Close the free end of a long fan drum in an air conditioner and join it to its shaft. The drum is 90 mm across, weighs about 0.5 kg, half of it carried at this end, and turns at up to about 1,400 rpm in cold, damp air. Its last ring is of SAN and has a groove in its end face, 68.2 to 84.6 mm across and 0.6 deep, with a pointed ridge 0.4 mm high in the groove's floor. The steel shaft is 5 mm across and 33 long under an 8 mm head, knurled for 6 mm from 1 mm below the head. It must stand 25 mm out of the drum, true to its axis. The casing's wall is 3.2 mm from the drum's end. 200,000 a year.

The ridge in the groove is there to melt in an ultrasonic weld, which works best between like resins, so the disc is SAN too. It is injection moulded round the shaft, which sets the shaft true without a fit or a fastener.

The disc is 90 mm across and 2.5 thick. A raised ring, 68.4 to 84.4 mm across, enters the groove with 0.1 mm of play on each side and so centres the drum. It is 0.6 mm high, as deep as the groove, so the flat faces meet once the ridge has melted.

A boss 10 mm across makes the grip on the shaft 8 mm long and covers the whole knurl, which carries the turning force. It lies inside the drum, because there are only 3.2 mm outside. The shaft's head bears on the boss's end, so the shaft can't be drawn out.

The model, in OpenSCAD:

```openscad
// Stub disc.

$fn = 180;

DRAFT = 0.6;
FAN_D = 90;
DISC_T = 2.5;
BLADE_SEAT = 0.6;
SEAT_R = [34.1, 42.3];
STUB_D = 5;
STUB_IN = 8;

eps = 0.01;

module peg(d, length) {
    cylinder(h = length, r1 = d / 2, r2 = d / 2 - length * tan(DRAFT));
}

module ring(d, bore, length) {
    linear_extrude(length)
        difference() {
            circle(d = d);
            circle(d = bore);
        }
}

module disc() {
    difference() {
        union() {
            cylinder(h = DISC_T, d = FAN_D);
            ring(2 * SEAT_R[1] - 0.2, 2 * SEAT_R[0] + 0.2, DISC_T + BLADE_SEAT);
            peg(STUB_D + 5, STUB_IN);
        }
        translate([0, 0, -eps])
            cylinder(h = STUB_IN + 2 * eps, d = STUB_D);
    }
}

disc();
```
